In a 1.6 m tall robot, this platform carries the upright that holds the whole upper body, above a bay with battery and drives. Positions are from its centre, x across and y along.

- Below: four 14 mm posts with M6 threads at (±126, ±76).
- Above: the upright's foot, 104 mm square, with four M8 screws on 80 × 80.
- Above: a ring under the body's skin, six M5 screws from below at (0, ±154) and (±165, ±62).
- Underneath: a circuit board on four M3 spacers, 120 × 66 apart, centred at (0, 96).
- A cable loom passes the centre through a snap bush for a 22 mm hole, panel up to 4 mm.
- Load: a sideways push of 49 N, 0.93 m above.
- Warm air from the drives must be able to rise.
- Room: 480 across, 420 along.
- One per robot, 100 a year.

Everything here is a hole pattern in one plane, so the deck is a flat laser-cut sheet of 5052-H32 with no bends. It measures 400 × 360 with 150 mm corner radii.

The thickness comes from the sideways push. 49 N × 0.93 m = 46 N m gives 181 N at each pair of posts, 252 mm apart. From the posts to the foot's screws is 86 mm, so the sheet bends with 15.6 N m. If only the foot's 104 mm width carried it, 4 mm would see 56 MPa, far below the alloy's yield of about 190. 4 mm is also the most that the loom's bush can grip.

Five windows lighten the sheet and let air rise, one of them over the circuit board. They lie outside the foot's square. The spacers are pressed into reamed 4.2 mm holes, so the board is fitted from below without loose nuts.

The part in build123d (millimetres):

```python
"""Deck."""

from build123d import *

CLEAR = {3: 3.4, 4: 4.5, 5: 5.5, 6: 6.6, 8: 9, 10: 10.5}
STANDOFF_HOLE = 4.2
POSTS = [(x, y) for x in (-126, 126) for y in (-76, 76)]
DECK_W, DECK_L, DECK_R, DECK_T = 400, 360, 150, 4
HEM_BOLTS = [(0, -154), (0, 154), *((x, y) for x in (-165, 165) for y in (-62, 62))]
CONTROLLER_Y = 96
CONTROLLER_PITCH = (120, 66)
FOOT_PITCH = 80
LOOM_HOLE = 22
CUT = Mode.SUBTRACT


def grid(across, along):
    return [(x * across / 2, y * along / 2) for x in (-1, 1) for y in (-1, 1)]


with BuildPart() as deck:
    with BuildSketch():
        RectangleRounded(DECK_W, DECK_L, DECK_R)
        for centres, size in (([(-56, -108), (56, -108)], (76, 56)), ([(-122, 0), (122, 0)], (56, 76)), ([(0, CONTROLLER_Y)], (96, 44))):
            with Locations(*centres):  # windows that lighten the deck and let air rise
                RectangleRounded(*size, 14, mode=CUT)
        for centres, size in (([(0, 0)], LOOM_HOLE), (POSTS, CLEAR[6]), (HEM_BOLTS, CLEAR[5]), (grid(FOOT_PITCH, FOOT_PITCH), CLEAR[8]),
                              ([(x, CONTROLLER_Y + y) for x, y in grid(*CONTROLLER_PITCH)], STANDOFF_HOLE)):
            with Locations(*centres):
                Circle(size / 2, mode=CUT)
    extrude(amount=DECK_T)

result = deck.part
```
